A 10 t rail cart has two hollow side beams, welded from plate. Cross-wise ribs hold each beam's section square and pass deck load into its two webs. Design the rib.

- Space inside the beam: 240 between the webs, 515 from the top of the bottom plate to the underside of the deck.
- The webs are 12.7 thick, the deck and the bottom plate 9.53.
- Long fillet welds run along the beam's inside corners and must not be interrupted.
- The cells between ribs must not trap air during welding.
- Load: up to 59 kN from the deck. Assume that one rib takes all of it.
- Needed: 600 a year.

The rib fills the beam's section, so its outline is 240 x 515 and what is left to choose is thickness and corners. I cut it by laser from 9.53 S235, the plate already used for the deck. It welds readily and needs no tooling.

All four corners are cut off at 20 x 45 degrees. The beam's long welds then run past without a stop, and the same openings vent the cells.

The cuts leave 200 of edge under the deck: 59,000/(200 x 9.53) = 31 MPa, well within S235. Each upright edge keeps 475 for the weld that hands the load to its web. The rib is symmetrical both ways, so it can't be fitted wrongly.

The model, in OpenSCAD:

```openscad
// Beam rib. Heights run along y from the underside of the cart's wheel flanges, 105.53 below the rib's lower edge.

$fn = 96;

PLATE = 9.53;
DECK_Z = 630;
UNDER_DECK = DECK_Z - PLATE;
BEAM_HALF = 120;  // each box beam is twice this inside, astride its wheels
RIB_SNIPE = 20;
BEAM_FLANGE_Z = 96;  // underside of the plate that closes the beam
SILL_Z = BEAM_FLANGE_Z + PLATE;

// The right half of an outline, continued through its left half.
function mirrored(corners) = concat(
    corners,
    [for (i = [len(corners) - 1 : -1 : 0]) [-corners[i][0], corners[i][1]]]
);

// A rib across a box beam; its sniped corners clear the long welds and vent the cells.
module rib_outline(foot) {
    polygon(mirrored(concat(foot, [
        [BEAM_HALF, UNDER_DECK - RIB_SNIPE],
        [BEAM_HALF - RIB_SNIPE, UNDER_DECK]
    ])));
}

module rib() {
    linear_extrude(PLATE)
        rib_outline([
            [BEAM_HALF - RIB_SNIPE, SILL_Z],
            [BEAM_HALF, SILL_Z + RIB_SNIPE]
        ]);
}

rib();
```
